A finished reactor coil needs binding round its outside. Datum is the coil's centre and underside. The coil measures 73 x 170 mm with 16.5 mm corners. Up to 150 mm it is winding, and from there to 160 mm it is a lid that has to be tied on.

A terminal bar, 36 mm wide, lies flush in the middle of the rear face up to 145 mm. At the bottom it turns outward through a bend whose 5 mm inside radius sits just above the underside. A fitter may press on it with 200 N, 41 mm out from its leg.

Air leaves under the lid, between 150 and 158 mm: over 64 mm in the middle of the rear, and over 50 mm at two places on the left, centred 43 mm in front of and behind the datum. Keep these open. Neighbouring coils allow 4 mm of thickness. The surface reaches about 125 °C. 3,000 a year.

The fitter's 200 N × 41 mm = 8.2 N·m tries to lever the top of the bar's leg off the coil. Over 145 mm of leg that is about 60 N, which a tight hoop carries easily and a local strap would put in one spot. So I wind glass banding tape under tension over the full 160 mm, and it cures with the coil's resin. At 1.5 mm thick it makes the coil 76 x 173 mm.

A gap of 36 x 5 mm at the bottom of the rear lets the bar's bend through. The three air windows are trimmed by knife before impregnation, each 8 mm high. Above them a 2 mm strip of tape stays whole, level with the lid's roof, so the hoop still closes round it.

The model, in FreeCAD:

```python
"""Outer wrap. A cured hoop that braces the finish bar over its whole leg and binds the cover."""

import FreeCAD as App
import Part
from FreeCAD import Vector

COIL_W, COIL_D, COIL_H, COIL_R = 76, 173, 160, 18
TURNS, FOILS, FOIL_W, FOIL_T, PAPER_T = 8, 2, 140, 0.9, 0.2
BUILD = TURNS * (FOILS * FOIL_T + PAPER_T)
MARGIN = 5  # aramid edge strips, as thick as the foils and wound in beside them, make both ends solid
WINDING_H = FOIL_W + 2 * MARGIN
BAND_T = 1.5  # outer wrap of glass banding tape
UNDER_WRAP = (COIL_W - 2 * BAND_T, COIL_D - 2 * BAND_T, COIL_R - BAND_T)
COVER_H = COIL_H - WINDING_H
COVER_T = 2
VENT_H, REAR_VENT_W, SIDE_VENT_W, SIDE_VENT_Y = COVER_H - COVER_T, 64, 50, 43
BAR_W, BAR_T = 36, 5  # the thinnest stock bar that carries the current, at 2.9 A/mm2


def rounded_block(width, depth, radius):
    """Block as high as the coil, centred on the z axis, with rounded upright edges."""
    block = Part.makeBox(width, depth, COIL_H, Vector(-width / 2, -depth / 2, 0))
    upright = [e for e in block.Edges if abs(e.CenterOfMass.z - COIL_H / 2) < 1e-6]
    return block.makeFillet(radius, upright)


def vents():
    """Plan of the air outlets under the cover; with the slit round the limb they are as large as the ducts."""
    faces = [Part.makePlane(REAR_VENT_W, COIL_D, Vector(-REAR_VENT_W / 2, 0, 0))]
    for y in (-SIDE_VENT_Y, SIDE_VENT_Y):
        corner = Vector(-COIL_W / 2 - BUILD / 2, y - SIDE_VENT_W / 2, 0)
        faces.append(Part.makePlane(BUILD, SIDE_VENT_W, corner))
    return faces


part = rounded_block(COIL_W, COIL_D, COIL_R).cut(rounded_block(*UNDER_WRAP))
part = part.cut(Part.makeBox(BAR_W, COIL_D, BAR_T, Vector(-BAR_W / 2, 0, 0)))  # passes the finish bar
for face in vents():
    part = part.cut(face.translated(Vector(0, 0, WINDING_H)).extrude(Vector(0, 0, VENT_H)))

result = part
Part.show(result)
```
